A battery bay at the rear of a toy aircraft needs its door. A child opens it with one hand and no tools, and it must stay shut in flight.

Datum: hinge axis, x forward into the bay, z up. The mouth is 37.3 mm wide and its top is at z = 33.7. Two 2 mm pins, 8 mm long, lie on the axis from y = ±12.1 to ±20.1; they are knurled over their inner 5.5 mm, and their outer ends turn in the body. The bay's roof starts at x = 0, where the door closes against its edge; it has its underside at z = 32.6 and is 1.4 thick. A window in it, 30.4 wide, has its rear edge at x = 0.6.

The 115 g pack stands against the door's inner face at x = 0, pushed by foam, and reaches there from z = 2.5 to 20.5. Nose up, its weight adds 1.1 N. Two leads rise from the pack within y = ±5, and two more, 2.6 thick, come down at y = ±13.3, x = 9.6. The door must swing at least 120°. We need 30,000 a year.

The door must hold a sprung pack yet open at a finger's push, so it carries its own catch. I mould it in one piece in ABS, which is springy enough for that.

The panel is 36.8 wide and 1.8 thick, with a flat back for the pack. Two knuckles, 8 mm long, grip the pins in 1.97 bores.

A barb rises 0.8 mm above the roof's underside, forward of the window's rear edge. It rides on two U-shaped springs 1.2 thick, which reach about 13 mm into the bay. Folding them gives a long bending length in little depth. They lie between 11.6 and 24 mm across, so the pack's leads pass between them and the other pair outside.

An 8 mm wide tab sticks out 5.8 mm behind the panel. Pressing it down draws the barb out; I estimate 2 to 3.5 N, to be tested. A stop under the tab limits the bend. The barb's face stands 0.8 forward of the window's edge, because it draws back as it ducks.

The part in OpenSCAD (millimetres):

```openscad
// Battery door. About its hinge; only BAY_TOP, MOUTH_TOP and HINGE_Z count from a level 48.2 above it. The pack bears on its flat back. Pressing the tab down to its stop bends two U-springs, one each side of the pack's leads, and draws the barb out of the bay's roof.

$fn = 96;
eps = 0.01;

WALL = 1.4;
DRAFT = 0.6;
BAY_TOP = -15.6;
MOUTH_TOP = -14.5;
HINGE_Z = -48.2;
KNUCKLE_R = 2.3;
KNUCKLE_L = 8;
HINGE_PIN_D = 2;
HINGE_PIN_Y = 12.1;
HINGE_PIN_PRESS = 0.03;
DOOR_W = 36.8;
DOOR_T = 1.8;
TAB_L = 7.6;
TAB_W = 8;
TAB_T = 1.6;
LATCH_T = 1.2;
LATCH_BARB = 0.8;
LATCH_FACE = 1.4;
LATCH_BAR = 3;
// over and between the two springs, which lie between the supply leads
LATCH_SPAN = 24;
LATCH_GAP = 11.6;
// from the hinge
LATCH_BEND = [11, 28.2];
LATCH_R = 1.85;
LATCH_ROOT = 26.2;
LATCH_STOP = 28.9;

top = MOUTH_TOP - HINGE_Z - 0.4;
roof = BAY_TOP - HINGE_Z;
bend_x = LATCH_BEND[0];
bend_z = LATCH_BEND[1];
inner = LATCH_R - LATCH_T;
back = roof - 0.4;

module both_sides() {
    children();
    mirror([0, 1, 0]) children();
}

// The widths of the catch's tab, cross bar and two springs, with draft to both sides of the door's inner face.
module latch_wedge() {
    reach = bend_x + LATCH_R + 1;
    height = MOUTH_TOP - HINGE_Z + 2;
    lean = reach * tan(DRAFT);
    linear_extrude(height)
        both_sides()
            polygon([[0, LATCH_GAP / 2], [reach, LATCH_GAP / 2 + lean],
                     [reach, LATCH_SPAN / 2 - lean], [0, LATCH_SPAN / 2]]);
    translate([0, 0, LATCH_STOP])
        linear_extrude(height - LATCH_STOP) {
            polygon([[0, TAB_W / 2], [-reach, TAB_W / 2 - lean],
                     [-reach, lean - TAB_W / 2], [0, -TAB_W / 2]]);
            translate([0, -(LATCH_GAP + 1) / 2])
                square([LATCH_BAR, LATCH_GAP + 1]);
        }
}

module knuckle_bores() {
    mouth = DOOR_W / 2;
    r = (HINGE_PIN_D - HINGE_PIN_PRESS) / 2;
    both_sides()
        rotate([-90, 0, 0])
            rotate_extrude()
                polygon([[0, HINGE_PIN_Y], [r, HINGE_PIN_Y], [r, mouth - 0.3], [r + 0.3, mouth],
                         [r + 0.3, mouth + eps], [0, mouth + eps]]);
}

module latch_profile() {
    polygon(concat(
        [[0, LATCH_ROOT + LATCH_T], [0, LATCH_ROOT]],
        [for (a = [-90 : 3.75 : 90]) LATCH_BEND + LATCH_R * [cos(a), sin(a)]],
        [[LATCH_FACE + 2.8, back - 0.1],
         [LATCH_FACE + 0.5, roof + LATCH_BARB],
         [LATCH_FACE, roof + LATCH_BARB],
         [LATCH_FACE, back],
         [-TAB_L, back - 0.1],
         [-TAB_L, back - TAB_T + 0.1],
         [LATCH_FACE, back - TAB_T]],
        [for (a = [90 : -3.75 : -90]) LATCH_BEND + inner * [cos(a), sin(a)]]
    ));
}

module latch() {
    intersection() {
        rotate([90, 0, 0])
            linear_extrude(2 * LATCH_SPAN, center = true)
                latch_profile();
        latch_wedge();
    }
}

module door_profile() {
    difference() {
        translate([-DOOR_W / 2, -WALL])
            offset(r = 0.5) offset(delta = -0.5)
                square([DOOR_W, top + WALL]);
        translate([-(LATCH_SPAN + 2) / 2, LATCH_ROOT + LATCH_T])
            square([LATCH_SPAN + 2, top]);
    }
    // stop under the tab
    translate([-TAB_W / 2, 0])
        square([TAB_W, LATCH_STOP]);
}

difference() {
    union() {
        rotate([90, 0, 90])
            translate([0, 0, -DOOR_T])
                linear_extrude(DOOR_T)
                    door_profile();
        latch();
        both_sides()
            translate([0, DOOR_W / 2, 0])
                rotate([90, 0, 0])
                    cylinder(r = KNUCKLE_R, h = KNUCKLE_L);
    }
    knuckle_bores();
}
```
